- The right ear of a lifelike android head, seen from close by and from all sides.
- Datum: x to the robot's left, y back from the neck's axis, z up from the bust's base.
- Place: middle at x −83, y −15, z 385.
- Head: 156 mm wide and 253 mm from chin to crown; the ear must suit those proportions.
- Face skin: soft silicone, on which the ear sits. The skin ends at y = 8, and it is peeled off the head with the ear on it.
- Wig: its hairline passes close round the ear and is trimmed to it.
- Visitors will touch and tug it; it must give way and spring back.
- Colour: as the skin. Indoors.
- 60 a year.

An ear that gets tugged, and that travels with a soft skin, should be as soft as the skin. It is cast in silicone of the skin's colour and bonded on with silicone adhesive. Moulded apart, it spares the face's mould the deep undercut behind the ear; the small part simply flexes out of its own.

It is 66 mm high and 41 mm wide, in proportion to a head that is larger than average. It flares 30° from the head, so there is a real shadow behind it. The outer face has the folds people look for: a rolled rim, the forked ridge inside it, a bowl, the flap in front and a round lobe.

In front the outline runs out into the cheek, which hides the joint. The root's underside copies the head's curve with 0.1 mm left for adhesive.

The model, in build123d:

```python
"""Right ear, drawn in its own plane and not on the head's datum: the origin is the ear's middle, x points forward, y up and z out of the ear.

On the head that plane flares 30 degrees toward the back and leans out 10 at the top. The sizes below are the left ear's, which is mirrored at the end.
"""

import math
from bisect import bisect
from functools import cache
from itertools import accumulate
from build123d import *

HEAD = (  # z, half width, front, widest line, back, fullness of the face
    (282, 5, -82, -77, -71, 2), (283, 12, -87.5, -76, -62, 2), (286, 21, -92.5, -73, -48, 2.1), (292, 30.5, -95, -66, -35, 2), (300, 39.5, -95.5, -59, -22, 2),
    (310, 48.5, -96.5, -52, -11, 2.05), (324, 58, -99, -45, 3, 2.2), (343, 65, -102, -37, 30, 2.45), (358, 70, -103, -31, 58, 2.75), (378, 74, -102, -25, 80, 2.95),
    (397, 75.5, -100.5, -19, 91, 2.95), (421, 77, -105, -13, 97, 2.9), (445, 78, -102, -8, 99, 2.55), (470, 75, -90, -4, 95, 2.35), (492, 66, -71, 0, 84, 2.15),
    (510, 52, -50, 3, 68, 2.05), (524, 35, -28, 5, 48, 2), (532, 19, -12, 7, 29, 2), (535, 5, 2, 7, 13, 2))
EAR_AT, EAR_FLARE, EAR_TILT, EAR_BOWL = (83, -15, 385), 30, 10, (3, -4)
EAR = ((8, 33), (16, 31), (20, 23), (21, 12), (21, 1), (19.5, -9), (14, -19), (6, -28), (-4, -33), (-13, -32), (-18, -25), (-20, -13), (-19, -2), (-14, 6), (-8, 14), (-5, 23), (0, 30))  # outline: back, up
EAR_FLOOR, EAR_EDGE = -2.4, -1.2  # of the groove inside the rim; of the outline
EAR_FOLDS = (  # along each: back, up, half width, height
    ((0, 2.5, 2, -4.6), (-4.5, 6, 2.4, -1), (-5, 13, 2.6, 1.4), (-2, 22, 3, 2.6), (3, 28, 3.4, 3), (9, 30, 3.2, 3), (15, 28, 2.8, 3), (18, 21, 2.2, 2.8), (19, 11, 2, 2.4), (19, 0, 2, 2), (17, -9, 2.2, 1.8), (11, -19, 3.4, 1.6), (4, -25, 4, 1.4)),  # helix
    ((9, 21, 3.6, -0.6), (12, 11, 3.4, 1.2), (14, 1, 2.8, 2.4), (12, -8, 2.8, 2.4), (6.5, -14.5, 2.8, 1.8), (0, -15, 3.4, 2.8), (-5, -19, 3.4, 1.4)),  # antihelix and antitragus
    ((13, 4, 2.8, 1.6), (7, 11, 2.6, 1), (-1, 14, 2.4, -0.2)),  # its lower branch
    ((-15, -1, 5, 0), (-9, -4.5, 4.4, 2.4), (-15, -7, 5, 0.4)),  # tragus
    ((3, -23, 6, 1.6), (-4, -26, 7, 2), (-10, -26, 6, 1.2)))  # lobe
EAR_HOLLOWS = ((2, -4, 10, 10, 4.2), (3, 6, 6, 4, 2), (-7, -12, 4.5, 4.5, 2.4), (4, 18, 4, 4, 0.8))  # back, up, half width, half height, depth: bowl, its upper part, notch, fossa


@cache
def slopes(rows):
    rates = [[(v - u) / (b[0] - a[0]) for u, v in zip(a, b)] for a, b in zip(rows, rows[1:])]
    return [r[0] for r in rows], [rates[0], *([2 * p * q / (p + q) if p * q > 0 else 0 for p, q in zip(a, b)] for a, b in zip(rates, rates[1:])), rates[-1]]


def row(rows, at):
    """The sizes at any place between the rows, on curves that never overshoot them."""
    places, rate = slopes(rows)
    at = min(max(at, places[0]), places[-1])
    k = min(bisect(places, at), len(rows) - 1) - 1
    h = places[k + 1] - places[k]
    t = (at - places[k]) / h
    wa, wp, wb, wq = (1 + 2 * t) * (1 - t) ** 2, t * (1 - t) ** 2 * h, t * t * (3 - 2 * t), t * t * (t - 1) * h
    return [wa * a + wp * p + wb * b + wq * q for a, b, p, q in zip(rows[k], rows[k + 1], rate[k], rate[k + 1])][1:]


def steps(*marks):
    """Values from the first mark on: (end, count) for each further stretch."""
    out = [marks[0]]
    for end, count in marks[1:]:
        start = out[-1]
        out += [start + (end - start) * k / count for k in range(1, count + 1)]
    return out


def between(points, each, closed=False):
    """A smooth run through points, so many to a span. An open run meets its mirror image squarely at x = 0."""
    flip = lambda p: (-p[0], *p[1:])
    p = [points[-1], *points, *points[:2]] if closed else [flip(points[1]), *points, flip(points[-2])]
    run = [tuple(b + t * (c - a) / 2 + t * t * (a - 2.5 * b + 2 * c - d / 2) + t ** 3 * (1.5 * (b - c) + (d - a) / 2) for a, b, c, d in zip(*p[i:i + 4]))
           for i in range(len(p) - 3) for t in steps(0, (1, each))[:-1]]
    return run if closed else [*run, tuple(points[-1])]


def blend(a, b, radius):
    """The lesser of two distances, rounded where they meet."""
    h = max(radius - abs(a - b), 0) / radius
    return min(a, b) - h ** 3 * radius / 6


def ease(t):
    t = min(max(t, 0), 1)
    return t * t * (3 - 2 * t)


def reach(form, start, way, far):
    """Where a ray from inside leaves a form."""
    (x, y, z), (i, j, k), near = start, way, 0
    for _ in range(18):
        t = (near + far) / 2
        near, far = (t, far) if form(x + i * t, y + j * t, z + k * t) < 0 else (near, t)
    return Vector(x + i * near, y + j * near, z + k * near)


def normal(form, p):
    x, y, z = p
    return Vector(form(x + 0.5, y, z) - form(x - 0.5, y, z), form(x, y + 0.5, z) - form(x, y - 0.5, z), form(x, y, z + 0.5) - form(x, y, z - 0.5)).normalized()


def curve(points, ways=None):
    return Edge.make_spline([Vector(p) for p in points], ways, parameters=list(range(len(points))), scale=False)


def wrap(*bands):
    """The solid inside lofted bands, each of which starts where the one before ends. Flat ends close what is open."""
    faces = [face for band in bands for face in Shell.make_loft(band, ruled=len(band) == 2).faces()]
    if bands[0][0] is not bands[-1][-1]:
        faces += [Face(bands[0][0]), Face(bands[-1][-1])]
    return Solid(Shell(faces)).fix()


def loop(points):
    return Wire([Edge.make_spline([Vector(p) for p in points], periodic=True, parameters=list(range(len(points) + 1)))])


def head(x, y, z):
    """Roughly the distance from the head's plain form."""
    half, front, mid, back, n = row(HEAD, z)
    n, depth = (n, mid - front) if y < mid else (2.1, back - mid)
    return max((((abs(x) / half) ** n + abs((y - mid) / depth) ** n) ** (1 / n) - 1) * half, z - HEAD[-1][0], HEAD[0][0] - z)


def plain_y(x, z):
    half, front, mid, _, n = row(HEAD, z)
    return mid - (mid - front) * max(1 - abs(x / half) ** n, 0) ** (1 / n)


def head_section(z, shares, backs):
    """Points of a plain section: the left half of the face, and of the back of the head."""
    half, front, mid, back, n = row(HEAD, z)
    fine = [Vector(half * math.sin(t) ** (2 / n), mid - (mid - front) * abs(math.cos(t)) ** (2 / n), z) for t in steps(0, (0.1, 12), (math.pi / 2, 90))]
    run = [0, *accumulate((b - a).length for a, b in zip(fine, fine[1:]))]
    spots = [(min(bisect(run, s := run[-1] * f), len(run) - 1) - 1, s) for f in shares]
    face = [fine[i] + (fine[i + 1] - fine[i]) * ((s - run[i]) / (run[i + 1] - run[i])) for i, s in spots]
    face = [Vector(p.X, plain_y(p.X, z), z) if p.X < 0.9 * half else p for p in face]
    return face, [Vector(half * abs(math.cos(t)) ** (2 / 2.1), mid + (back - mid) * math.sin(t) ** (2 / 2.1), z) for t in steps(0, (math.pi / 2, backs))]


def head_ring(face, back):
    across = lambda half: [Vector(-p.X, p.Y, p.Z) for p in half[:0:-1]] + half
    return Wire([curve(across(face)), curve(across(back[::-1]))])


@cache
def head_form(inset):
    """The head's plain form, so far under the skin's surface."""
    sections = []
    for z in steps(283, (292, 4), (340, 7), (494, 15), (524, 5), (534, 4)):
        face, back = ([p - normal(head, p) * inset for p in part] for part in head_section(z, steps(0, (1, 12)), 8))
        back[0] = face[-1]
        if not sections or z == 534:
            level = face[-1].Z
            face, back = ([Vector(p.X, p.Y, level) for p in part] for part in (face, back))
        sections.append(head_ring(face, back))
    return wrap(sections)


EAR_PLANE = Plane(Plane(EAR_AT, (0, 1, 0), (1, 0, 0)).location * Rot(EAR_TILT, -EAR_FLARE, 0))


def ear_bed_height(u, v):
    return EAR_PLANE.to_local_coords(reach(head, EAR_PLANE.from_local_coords((u, v, -45)), EAR_PLANE.z_dir, 60)).Z


def ear_height(u, v):
    """The ear's outer face over its plane: folds raised from a floor with hollows."""
    height = floor = EAR_FLOOR - sum(deep * math.exp(-(((u - a) / wide) ** 2 + ((v - b) / high) ** 2) ** 1.5) for a, b, wide, high, deep in EAR_HOLLOWS)
    for fold in EAR_FOLDS:
        along = tuple((k, *place) for k, place in enumerate(fold))
        rises = (max(top - floor, 0) * math.exp(-(math.hypot(u - a, v - b) / wide) ** 2.4) for a, b, wide, top in (row(along, t) for t in steps(0, (len(fold) - 1, 10 * len(fold)))))
        height = floor + ((height - floor) ** 4 + max(rises) ** 4) ** 0.25
    return height


@cache
def ear_sections():
    """Round the bowl: the ear's back from its root in the head to its outline, and its outer face from there inward. In front it runs out into the cheek."""
    lines, bowl = [], Vector(EAR_BOWL)
    for edge in map(Vector, between(EAR, 4, closed=True)):
        way, bed = (edge - bowl).normalized(), ear_bed_height(edge.X, edge.Y)
        rim = -blend(-EAR_EDGE, -bed - 0.6, 2)
        free = ease((rim - bed) / 12)
        root = edge - way * (1.5 + 8 * free) - Vector(5 * free, 0)
        deep = rim - ear_bed_height(root.X, root.Y) + 3
        line = [edge + (root - edge) * inward + Vector(0, 0, rim - min(deep * share, most)) for inward, share, most in ((1, 1, 99), (0.9, 0.7, 99), (0.6, 0.4, 6), (0.15, 0.15, 1.8))]
        line.append(edge + Vector(0, 0, rim))
        for inset in (0.2, 0.8, *steps(1.8, (0.96 * (edge - bowl).length, 16))):
            p = edge - way * inset
            face = -blend(-ear_height(p.X, p.Y), -ear_bed_height(p.X, p.Y) - 1.2, 1.5)
            line.append(p + Vector(0, 0, rim + (max(face, rim + 0.5 - inset ** 2 / 9) - rim) * math.sqrt(1 - (1 - min(inset / 2.4, 1)) ** 2)))
        lines.append(line)
    sections = list(zip(*lines))
    return sections[:5], sections[4:]


def ear_foot():
    return loop([(p.X, p.Y, -34) for p in ear_sections()[0][0]])


@cache
def ear_rings():
    """The back's sections and the outer face's, which a small flat in the bowl closes."""
    back, front = ear_sections()
    level = sum(p.Z for p in front[-1]) / len(front[-1])
    face = [*map(loop, front[:-1]), loop([(p.X, p.Y, level) for p in front[-1]])]
    return [*map(loop, back[:-1]), face[0]], face


@cache
def ear_form():
    """The ear in its own plane, with a root that reaches into the head."""
    back, face = ear_rings()
    return wrap([ear_foot(), back[0]], back, face)


def ear_bed():
    """The head, as the ear's root meets it."""
    return head_form(-0.1).transform_shape(EAR_PLANE.forward_transform)


@cache
def make_left_ear():
    with BuildPart() as ear:
        add(ear_form())
        add(ear_bed(), mode=Mode.SUBTRACT)
    return ear.part


result = mirror(make_left_ear(), Plane.YZ)
```
